Two parallel bars, their axes 182 apart, carry a 13 kg lamp tower inside a robot's box. They run between two rails of 30 mm square slotted profile whose facing sides are 490 apart. The rails are drilled for M8 on the bars' axes.

Along a bar, measure from its middle. The tower's foot rests on top and has M8 threads above the bar's axis at ±52.5. Bolts reach them from below. Two short cross members butt against the bar's inner side at ±105, each with an M8 thread in its end, on the bar's axis. Tops of bars, rails and cross members lie level.

Someone may push the tower with 100 N, which puts 90 N m on the bars, in any direction. The joints must come apart for repair. It is dry inside. Number needed: 100 a year.

The rails are 30 mm profile and all tops lie level, so I take the same 30 × 30 section, slot 8, in 6063-T6. It is stocked, and needs only a saw, a drill jig and a tap.

The length is 490, to fit between the rails. The central bore is tapped M8, 22 deep, at both ends, and one screw through each rail holds the bar. No welding means that the frame stays straight and comes apart.

Two 9 mm holes run vertically at ±52.5 for the foot's bolts and two horizontally at ±105 for the cross members' screws. They cross the bar on different axes and don't meet.

A push across the bars bends them more than one along them. It loads a bar with 90 / 0.182 = 495 N, and half the tower's weight adds 64 N. Half of that sum acts at each foot bolt: 280 × 0.1925 = 54 N m. The section's modulus is about 2,300 mm³ at a bolt hole, so the stress is about 23 MPa. Wide washers should bridge the slots under the bolt heads.

The part in build123d (millimetres):

```python
"""Tower bar. z runs along it from one end, so its middle is at z = 245; y is upright and x level."""

import math
from functools import cache
from build123d import *

PROFILE, PROFILE_BORE, SLOT_MOUTH, SLOT_LIP, SLOT_W, SLOT_DEEP = 30, 6.8, 8.2, 2.2, 16.4, 9  # 30 x 30 profile, slot 8
POST_Y = 260
BAR_L = 2 * POST_Y - PROFILE
END_TAP = 22
FOOT_PCD = 210
FOOT_BOLT_Y = 52.5
BRIDGE_Y = FOOT_PCD / 2
CLEAR = {3: 3.4, 4: 4.5, 5: 5.5, 6: 6.6, 8: 9, 10: 11}
X = Vector(1, 0, 0)
Z = Vector(0, 0, 1)
TOP = (Align.CENTER, Align.CENTER, Align.MAX)


def turned(point, angle, about=(0, 0)):
    c, s = math.cos(math.radians(angle)), math.sin(math.radians(angle))
    return (about[0] + point[0] * c - point[1] * s, about[1] + point[0] * s + point[1] * c)


def outline(points):
    """A face through corners (x, y) or (x, y, radius)."""
    with BuildSketch() as sketch:
        Polygon(*[p[:2] for p in points], align=None)
        for x, y, *radius in points:
            if radius:
                fillet(sketch.vertices().sort_by_distance((x, y, 0))[0], radius[0])
    face = sketch.sketch.face()
    return face if face.normal_at().Z > 0 else -face


def holes(plane, points, d, depth):
    """Round holes from the plane down into the piece being built."""
    with Locations(*[plane.location * Pos(*p) for p in points]):
        Cylinder(d / 2, depth, align=TOP, mode=Mode.SUBTRACT)


def facing(point, normal, x):
    return Plane(origin=point, z_dir=normal, x_dir=x)


def level(z):
    return Plane.XY.offset(z)


def underside(z):
    """Holes on this plane go up; their y is mirrored."""
    return facing((0, 0, z), -Z, X)


def profile_corners():
    """The corners of the slotted profile, once round."""
    half, lip, floor = PROFILE / 2, PROFILE / 2 - SLOT_LIP, PROFILE / 2 - SLOT_DEEP
    slot = [(half, SLOT_MOUTH / 2), (lip, SLOT_MOUTH / 2), (lip, SLOT_W / 2), (floor + SLOT_W / 2 - 4.4, SLOT_W / 2), (floor, 4.4)]
    quarter = [*[(x, -y) for x, y in slot], *slot[::-1], (half, half, 2)]
    return [(*turned(p, a), *p[2:]) for a in (0, 90, 180, 270) for p in quarter]


def profile(length, cross_x=(), cross_y=(), tapped=(0, 1)):
    """A length of profile along z, with clearance holes across it and its ends tapped M8."""
    with BuildPart() as bar:
        extrude(outline(profile_corners()), length)
        holes(level(length), [(0, 0)], PROFILE_BORE, length)
        for end in tapped:
            holes(level(length) if end else underside(0), [(0, 0)], 8, END_TAP)
        if cross_x:
            holes(Plane.YZ.offset(PROFILE / 2), [(0, z) for z in cross_x], CLEAR[8], PROFILE)
        if cross_y:
            holes(Plane.XZ.offset(PROFILE / 2), [(0, z) for z in cross_y], CLEAR[8], PROFILE)
    return bar.part


TOWER_BAR = (BAR_L, [BAR_L / 2 + s * BRIDGE_Y for s in (-1, 1)], [BAR_L / 2 + s * FOOT_BOLT_Y for s in (-1, 1)], (0, 1))


@cache
def make_tower_bar():
    return profile(*TOWER_BAR)


result = make_tower_bar()
```
